- Slides behind the front wall of a toy, ties a pointer's two legs together and carries its electrical wiper.
- Datum: the pointer's centre and the back of the fixed ruler; depths count inward.
- Ruler: 20 mm high. The window round it is 23.8 mm high; the wall's inner face lies 1.7 in front of the datum.
- Pointer: two tongues, 6.92 x 1.22 mm, 10.95 above and below centre, with shoulders at depth 0.2. They are headed over behind. The pointer's rim stands 0.6 in front of the wall, above and below the window.
- Wiper: 0.2 mm bronze, seated at depth 2.1, with two 2.1 mm holes 8 apart, 5 mm to one side of centre. Its three fingers are 2.4 wide at a pitch of 5.
- Circuit board: at depth 6.6. The fingers must not be pressed flat on it.
- End stops allow a length of 16 mm.
- Loads: 90 N pull and 90 N push on the pointer.
- 100,000 a year.

A pull and a push must each find a solid path, because neither ruler nor wiper can take 90 N.

For the pull, two lips 12 mm long reach forward and run behind the window's edges. They meet the wall after 0.4 mm, so the ruler has to give only 0.2 first. On the 0.6 mm of flat overlap the pressure is 90 / (2 x 12 x 0.6) = 6 MPa. For the push, two skids of 1.2 x 9 mm stand between the wiper's fingers and end 0.2 short of the board. They touch it before the fingers go flat: 90 / (2 x 9 x 1.2) = 4 MPa. The plate is stressed harder, as the tongues' shoulders press 7.85 mm outside the skids: with all 90 N on it, it bends at 45 x 7.85 / (16 x 1.9² / 6) = 37 MPa. That is just under the 40 MPa or so at which ABS yields, but the pointer's rim lands on the wall after 0.6 mm and takes part of the push.

The plate is 16 x 27.2 mm and 1.9 thick, with slots for the pointer's tongues. ABS suits both the sliding by hand and the staking. It is injection moulded with two plain 2 mm studs, which are then headed to 3 mm over the wiper, so no screws are needed in this narrow space. The gate lies on the upper end, which touches nothing.

The model, in CadQuery:

```python
"""Carriage. Its two studs are staked over the wiper. Its lips run behind the window's edges, so that the shell takes a pull on the pointer;
its skids run just clear of the board, so that the board takes a push and the wiper's fingers aren't bent flat.
Drawn about the pointer's centre, with x along the ruler, y up and z inward; the ruler's back, from which depths count, lies at z = -76"""

import math
import cadquery as cq

RIB = 1.2
FINE = 0.6
PLAY = 0.2
ROOT_R = 0.5
RULER_HIGH = 20
RULER_BACK = -76
RULER_GAP = 1.9
CARRIAGE_HALF = 8
CARRIAGE_HIGH = 27.2
CARRIAGE_BACK = -73.9
CARRIAGE_LIP = -77.3
POINTER_TONGUE = 3.5
SLIDER_BOARD_X = -69.4
WIPER_T = 0.2
WIPER_PITCH = 5
WIPER_ROOT = -2
WIPER_STUDS = (-4, 4)
SKID_ENDS = (WIPER_ROOT, CARRIAGE_HALF - 1)  # of the carriage's two skids, which stand between the fingers


def level(z):
    return cq.Workplane("XY", origin=(0, 0, z))


def pins(at, z0, z1, diameter):
    return level(z0).pushPoints(at).circle(diameter / 2).extrude(z1 - z0)


def skids(root, tip):
    """The two skids, with draft; their nominal section is the one at the tip."""
    x0, x1 = SKID_ENDS
    grow = (tip - root) * math.tan(math.radians(FINE))
    return (
        level(root)
        .pushPoints([((x0 + x1) / 2, s * WIPER_PITCH / 2) for s in (1, -1)])
        .rect(x1 - x0 + 2 * grow, RIB + 2 * grow)
        .extrude(tip - root, taper=FINE)
    )


staked = True

studs, wiper = [(WIPER_ROOT - 3, z) for z in WIPER_STUDS], CARRIAGE_BACK + WIPER_T
front, edge, window = RULER_BACK + PLAY, CARRIAGE_HIGH / 2, RULER_HIGH / 2 + RULER_GAP
lip = [(window - PLAY, front), (window - PLAY, CARRIAGE_LIP), (window + 0.6, CARRIAGE_LIP), (edge - 0.05, front - 0.5), (edge, front)]

lip_bar = (
    cq.Workplane("YZ", origin=(2 - CARRIAGE_HALF, 0, 0))
    .polyline(lip)
    .close()
    .extrude(2 * (CARRIAGE_HALF - 2))
)

carriage = (
    level(front)
    .rect(2 * CARRIAGE_HALF, CARRIAGE_HIGH)
    .extrude(CARRIAGE_BACK - front)
    .edges("|Z")
    .fillet(2)
    .union(lip_bar)
    .union(lip_bar.mirror("XZ"))
    .union(skids(CARRIAGE_BACK - 0.1, SLIDER_BOARD_X - PLAY))
)

# The skids' roots
carriage = carriage.edges(
    cq.selectors.BoxSelector(
        (SKID_ENDS[0] - 0.5, -WIPER_PITCH, CARRIAGE_BACK - 0.05),
        (SKID_ENDS[1] + 0.5, WIPER_PITCH, CARRIAGE_BACK + 0.05),
        boundingbox=True,
    )
).fillet(ROOT_R)

# Slots for the pointer's legs
carriage = carriage.cut(
    level(RULER_BACK)
    .pushPoints([(0, s * (RULER_HIGH / 2 + 0.95)) for s in (1, -1)])
    .rect(2 * POINTER_TONGUE, 1.3)
    .extrude(CARRIAGE_BACK + 1 - RULER_BACK)
)

carriage = carriage.union(pins(studs, CARRIAGE_BACK - 0.1, wiper + (0.1 if staked else 1.8), 2))
if staked:
    carriage = carriage.union(pins(studs, wiper, wiper + 0.8, 3))

result = carriage
```
